Job: close the underside of a cast module housing and keep its circuit board seated. 500,000 a year, fitted by hand from below without screws.

Origin at the front, centreline and underside of the module. The housing's flanks are 13.1 apart and lean in by 1 degree; the finished module may be 13.55 wide. The space to close runs from y = 13.5 to 44.6, and everything behind that stays open for the host's connector. Each flank has two notches, 2.7 long, centred at y = 23.8 and 39.6, with floors at z = 5.09 and reaching in to x = 6.0.

The board, 11.4 wide, lies with its underside at z = 2.25 and must be pressed up against the housing with 1 to 3 N in all. If someone pushes it down, it may drop only about 0.1. The rear edge slides into a sheet-metal cage and must not catch there.

With 13.1 across the flanks and 13.55 allowed, each side has little more than 0.2 to spare. That settles it: a U of 0.2 half-hard stainless strip, stamped in a progressive die, with sides that lean in by the same 1 degree.

Two lances a side, 1.8 wide, are bent in by 20 degrees. They snap into the notches and stand on their floors, so a pull downwards loads them endways.

The floor does the rest with tabs cut from itself. Two leaves, 1.2 wide and about 4.7 long, press the board up. Each is set 2.5 degrees past its seated angle, and at some 4.5 N/mm over 0.2 mm that gives 0.9 N. The same force keeps the lances seated. Four upright props end 0.1 under the board and catch it if it is pushed. At the rear, two lips turn up, so under the middle of the floor the cage meets bends before any cut edge.

The model, in FreeCAD:

```python
"""Cover. Stamped bottom cover: four lances snap into the body, and tabs of its floor hold the board."""

from math import copysign, cos, radians, sin, tan

import FreeCAD as App
import Part
from FreeCAD import Vector

LENGTH = 55
WIDTH = 13.5
OPEN_Y = LENGTH - 10.4
CARD_Z = 2.25
SHEET = 0.2
BEND_R = 0.3
PLAY = 0.1
FLANK = WIDTH / 2 - SHEET
DRAFT = 1
SNAP_Y = (23.8, 39.6)
SLIT = 0.35
FOOT_L = 0.6
COVER_Y, COVER_Z, LANCE_W, LANCE_ROOT, LANCE_L, LANCE_ANGLE = 13.6, 7.6, 1.8, 6.2, 1, 20
SIDE = [(FLANK - BEND_R, 90 + DRAFT, BEND_R), (COVER_Z - SHEET - BEND_R, 0, 0)]
LANCE = [(0, LANCE_ANGLE, BEND_R), (LANCE_L, 0, 0)]
PROP_X, PROP_W, PROP_Y = 4.9, 1.2, (SNAP_Y[0], OPEN_Y - SHEET - BEND_R)
LIP_X, LIP_W, LIP_Z = 2.7, 2.5, 1.4
LEAF_Y = 30.5
LEAF_ANGLE = 25
LEAF_L = (CARD_Z - SHEET - (2 * BEND_R + SHEET) * (1 - cos(radians(LEAF_ANGLE)))) / sin(radians(LEAF_ANGLE))
LEAF = [(0, LEAF_ANGLE, BEND_R), (LEAF_L, -LEAF_ANGLE, BEND_R), (FOOT_L, 0, 0)]
PROP, LIP = ([(0, 90, BEND_R), (z - SHEET - BEND_R, 0, 0)] for z in (CARD_Z - PLAY, LIP_Z))
FLOOR_TABS = [(PROP, PROP_X, PROP_Y[0], PROP_W), (LEAF, PROP_X, LEAF_Y, PROP_W), (PROP, PROP_X, PROP_Y[1], PROP_W), (LIP, LIP_X, PROP_Y[1], LIP_W)]


def pad(x, y, z):
    """A block over the spans x, y and z."""
    return Part.makeBox(x[1] - x[0], y[1] - y[0], z[1] - z[0], Vector(x[0], y[0], z[0]))


def plane_at(origin, x_dir, normal):
    return App.Placement(origin, App.Rotation(x_dir, normal.cross(x_dir), normal, "ZXY"))


def strip(steps, plane, width, t=SHEET):
    """A bent strip whose middle plane starts at the plane's origin, along its x, and bends up toward its y."""
    # stations on the middle line: x, y and heading; an arc also has one halfway
    ends, halfway = [(0, 0, 0)], []
    for straight, angle, radius in steps:
        x, y, way = ends[-1]
        if straight:
            x, y = x + straight * cos(way), y + straight * sin(way)
            ends.append((x, y, way))
            halfway.append(None)
        if angle:
            r = copysign(radius + t / 2, angle)
            half, end = (
                (x + r * (sin(a) - sin(way)), y + r * (cos(way) - cos(a)), a)
                for a in (way + radians(angle) / 2, way + radians(angle))
            )
            ends.append(end)
            halfway.append(half)

    def beside(station, distance):
        x, y, way = station
        return Vector(x - distance * sin(way), y + distance * cos(way), -width / 2)

    def edge(start, half, end, distance):
        if half:
            return Part.Arc(beside(start, distance), beside(half, distance), beside(end, distance)).toShape()
        return Part.LineSegment(beside(start, distance), beside(end, distance)).toShape()

    # out along one face of the sheet, back along the other
    section = [edge(start, half, end, -t / 2) for start, half, end in zip(ends, halfway, ends[1:])]
    section.append(Part.LineSegment(beside(ends[-1], -t / 2), beside(ends[-1], t / 2)).toShape())
    for start, half, end in zip(ends[::-1], halfway[::-1], ends[-2::-1]):
        section.append(edge(start, half, end, t / 2))
    section.append(Part.LineSegment(beside(ends[0], t / 2), beside(ends[0], -t / 2)).toShape())
    solid = Part.Face(Part.Wire(section)).extrude(Vector(0, 0, width))
    solid.Placement = plane
    return solid


def k_factor(radius, t=SHEET):
    return 0.38 if radius <= t else 0.43 if radius <= 3 * t + 0.01 else 0.5


def flat_length(steps, t=SHEET):
    return sum(straight + radians(abs(angle)) * (radius + k_factor(radius, t) * t) for straight, angle, radius in steps)


def on_side(z):
    """The middle of the cover's right side at a height."""
    return FLANK - BEND_R + (BEND_R + SHEET / 2) / cos(radians(DRAFT)) - (z - SHEET - BEND_R) * tan(radians(DRAFT))


middle = (COVER_Y + OPEN_Y) / 2
cover = strip(SIDE, plane_at(Vector(0, middle, SHEET / 2), Vector(1, 0, 0), Vector(0, -1, 0)), OPEN_Y - COVER_Y)
cover = cover.cut(pad((-LIP_X, LIP_X), (PROP_Y[1], OPEN_Y), (0, SHEET)))
for steps, x, y, width in FLOOR_TABS:
    cover = cover.cut(pad((x - width / 2 - SLIT, x + width / 2 + SLIT), (y, y + flat_length(steps) + SLIT), (0, SHEET)))
    cover = cover.fuse(strip(steps, plane_at(Vector(x, y, SHEET / 2), Vector(0, 1, 0), Vector(1, 0, 0)), width))
for y in SNAP_Y:
    root = plane_at(Vector(on_side(LANCE_ROOT), y, LANCE_ROOT), Vector(tan(radians(DRAFT)), 0, -1), Vector(0, 1, 0))
    window = pad((0, flat_length(LANCE) + SLIT), (-SHEET, SHEET), (-LANCE_W / 2 - SLIT, LANCE_W / 2 + SLIT))
    window.Placement = root
    cover = cover.cut(window).fuse(strip(LANCE, root, LANCE_W))

result = cover.fuse(cover.mirror(Vector(0, 0, 0), Vector(1, 0, 0))).removeSplitter()
Part.show(result)
```
